A toy quadcopter's battery slides in from the tail and plugs onto two fixed contacts, of which this is one. It carries 3.6 A on average and 6.4 A at peak.

Datum: the centre of its solder hole, on the underside of the circuit board, in mm. The hole is 1.3 in diameter and the board 0.8 thick. The battery's socket has its middle 10.5 below the board. Its mouth is 2.8 behind the hole, its springs pinch 4.6 behind, and its cavity ends 7.5 behind. The cavity is 3.0 high and takes a contact 0.5 thick. On the way down the contact passes a slot in the frame's roof, 3.5 to 4.5 below the board. The slot is 1.0 wide, ends 1.2 ahead of the hole and opens 3.9 behind it into a window, which runs on to 11.9 behind. The slot's end runs down to 5.7 below the board. From there the frame's front wall goes on to 10.9 below, its face 1.14 ahead of the hole at the top and 1.20 at the foot. Under it a bulkhead rises to 11.0 below the board, its face 1.1 ahead of the hole.

The battery is changed often, in humid rooms too. Two per aircraft make 600,000 a year.

The contact has to come down from the board and then point at the tail, so it is a flat L. Blanked from 0.5 mm brass strip it needs no bend, and the press gives 600,000 a year cheaply.

Both legs are 2.2 mm wide, but the upright one narrows to 1.9 mm lower down. From solder joint to springs the current runs about 15 mm, 10 of them through 1.1 mm² and 5 through 0.95 mm², which is 0.9 mΩ. At 6.4 A that makes under 0.04 W. Brass is stiff enough to stand in the slot and solders well, and 3 µm of tin keeps the contact faces from tarnishing.

The blade reaches 6.7 mm behind the hole, past the springs and 0.8 mm short of the cavity's end. Its tip is tapered to find the socket. At the top a 1.0 mm tab goes through the board and stands out 0.8 mm for the solder, while the shoulders beside it set the height. When the battery pushes, the blade leans on the slot's end, 0.1 mm away, and spares the joint. At full width down to the foot, though, the blade's lower front corner would touch the bulkhead, and the frame's front wall above it would be as little as 0.04 mm away. That leaves nothing for tolerances, and either could force the blade back against the joint. So the upright leg's front edge slopes back 0.3 mm between 5.0 and 5.3 below the board, and stays back down to the foot. That clears the bulkhead by 0.3 mm and the wall by slightly more, while the full width above still leans on the slot's end.

The part in FreeCAD (millimetres):

```python
"""Contact blade, drawn flat in the aircraft's coordinates: x toward the nose, y up, z through the thickness. The brief's datum lies at (25.1, 30.0, 0.25)."""

import FreeCAD as App
import Part
from FreeCAD import Vector

CHARGE_Z = 21.5
SOCKET_SIZE = (5.4, 7.4, 4.0)
CONTACT_T = 0.5
CONTACT_W = 2.2
CONTACT_X = 25.1
CONTACT_REACH = 18.4
CONTACT_Z = CHARGE_Z - SOCKET_SIZE[2] / 2
BOARD_T = 0.8
FLIGHT_Z = 30.0
SETBACK, SETBACK_Z = 0.3, FLIGHT_Z - 5.0  # below this height the leg's front edge keeps clear of the frame's front wall and the bulkhead


def contact_outline():
    """The blade in the flat, as (x, z) on the aircraft."""
    back, front, low, high = CONTACT_X - CONTACT_W / 2, CONTACT_X + CONTACT_W / 2, CONTACT_Z - CONTACT_W / 2, CONTACT_Z + CONTACT_W / 2
    top = FLIGHT_Z + BOARD_T + 0.8
    return [(CONTACT_REACH, low + 0.5), (CONTACT_REACH + 0.9, low), (front - SETBACK, low), (front - SETBACK, SETBACK_Z - SETBACK), (front, SETBACK_Z), (front, FLIGHT_Z), (CONTACT_X + 0.5, FLIGHT_Z), (CONTACT_X + 0.5, top), (CONTACT_X - 0.5, top),
            (CONTACT_X - 0.5, FLIGHT_Z), (back, FLIGHT_Z), (back, high), (CONTACT_REACH + 0.9, high), (CONTACT_REACH, high - 0.5)]


points = [Vector(x, y, 0) for x, y in contact_outline()]
blade = Part.Face(Part.makePolygon(points + points[:1])).extrude(Vector(0, 0, CONTACT_T))
corners = [e for e in blade.Edges if e.BoundBox.ZLength > CONTACT_T / 2]

result = blade.makeFillet(0.25, corners)
Part.show(result)
```
